- Holds a robot vacuum's three-armed side brush on its shaft. The owner pulls the brush off by hand to clear hair.
- Datum: the shaft's shoulder; depths run down to the floor at 17 mm. Leave 4.5 mm free above the floor.
- Shaft: a 4.8 mm square end, split into two springy prongs. Their barbs begin at 7.5 mm, measure 5.6 mm across, and the prongs end at 9.5 mm.
- Brush: soft TPE ring, bore 9 mm, 15 mm across from 4.7 to 7.7 mm deep, and 12.4 mm across from there up to the shoulder. Its arms, 120° apart, droop 10°. At 12.7 mm radius they are 4.1 mm wide and lie 5.1 to 9.0 mm deep.
- A cap 9.6 mm across closes the bottom, seated at 9.8 mm.
- A 14 mm felt washer lies on top, and keeps the brush down in the hub.
- 150 rpm; 0.04 N·m, peak 0.2.
- 60,000 a year.

The hub has to snap on, drive three soft arms and come off without a tool. Acetal takes repeated snapping and slides off the barbs easily, and moulding forms the whole shape at once.

It is a rounded cup, 25.4 mm across and 11.5 mm deep, with a 1.6 mm wall. That leaves 5.5 mm above the floor, and the dome sheds hair and cables. A 9.2 mm column in the middle stretches the brush's 9 mm ring slightly. Through it runs a square hole, 4.95 mm at the top. It ends 7.5 mm down in a wider chamber, where the barbs spring out and hold.

Three slots in the wall, 4.2 mm wide at their floors, take the arms and drive them. They are open at the top, so the brush drops in. Their sides lean 3°, which lets the mould's halves form them without slides.

Between two arms a pull tab reaches 23 mm from the axis, to give a finger its hold.

CAD program (CadQuery, mm):

```python
"""Brush hub. z is the height above the floor; the shaft's shoulder lies at z = 17, so a depth in the brief is 17 - z."""

import math
import cadquery as cq

DRAFT = 0.6
SHUT_OFF = 3  # the lean of faces on which a mould's halves shut on each other
BRUSH_HUB_D = 25.4
BRUSH_HUB_TOP = 17
ARM_SLOT_Z = 8.2
HUB_CAP_SEAT = 7.2
SIDE_SQUARE = 4.8


def brush_dome(skin=0):
    r = BRUSH_HUB_D / 2 - skin
    low = (8.5 - 0.3 * skin, 5.5 + skin)
    high = (r - 0.1, 11 + 0.4 * skin)
    profile = (
        cq.Sketch()
        .polygon([(0, 5.5 + skin), low, high, (r, 17 + skin), (0, 17 + skin), (0, 5.5 + skin)])
        .vertices(cq.selectors.NearestToPointSelector((*low, 0)))
        .fillet(8 - skin)
        .reset()
        .vertices(cq.selectors.NearestToPointSelector((*high, 0)))
        .fillet(4 - skin)
        .reset()
    )
    return cq.Workplane("XZ").placeSketch(profile).revolve(360, (0, 0, 0), (0, 1, 0))


cavity = (
    brush_dome(1.6)
    .cut(cq.Workplane("XY").circle(11.8 / 2).extrude(9.2))
    .cut(cq.Workplane("XY", origin=(0, 0, 9)).circle(9.2 / 2).extrude(11, taper=DRAFT))
)

# the arm slots are drawn at their wide upper end
slot_depth = BRUSH_HUB_TOP + 1 - ARM_SLOT_Z
slot_spread = 2 * slot_depth * math.tan(math.radians(SHUT_OFF))
arm_slots = (
    cq.Workplane("XY", origin=(0, 0, BRUSH_HUB_TOP + 1))
    .polarArray(11.1, 0, 360, 3)
    .rect(7.4 + slot_spread, 4.2 + slot_spread)
    .extrude(-slot_depth, taper=SHUT_OFF)
)

tab_root = (
    cq.Workplane("XY", origin=(0, 0, 17))
    .polyline([(11.4, -3.4), (16, -1.4), (16, 1.4), (11.4, 3.4)])
    .close()
    .extrude(11.6 - 17, taper=DRAFT)
    .rotate((0, 0, 0), (0, 0, 1), -60)
)

# pull tab
pull_tab = (
    cq.Workplane("XY", origin=(18.5, 0, 11.6))
    .rect(9, 2.6)
    .extrude(14.4 - 11.6)
    .edges("|Z")
    .fillet(1)
    .rotate((0, 0, 0), (0, 0, 1), -60)
)

square = (
    cq.Workplane("XY", origin=(0, 0, 17))
    .rect(SIDE_SQUARE + 0.15, SIDE_SQUARE + 0.15)
    .extrude(9 - 17, taper=DRAFT)
)

hub = (
    brush_dome()
    .cut(cavity)
    .cut(arm_slots)
    .union(tab_root)
    .union(pull_tab)
    .cut(square)
    .cut(cq.Workplane("XY", origin=(0, 0, 5)).circle(9.6 / 2).extrude(HUB_CAP_SEAT - 5))
    .cut(cq.Workplane("XY", origin=(0, 0, 5)).circle(8 / 2).extrude(9.5 - 5))
)

result = hub
```
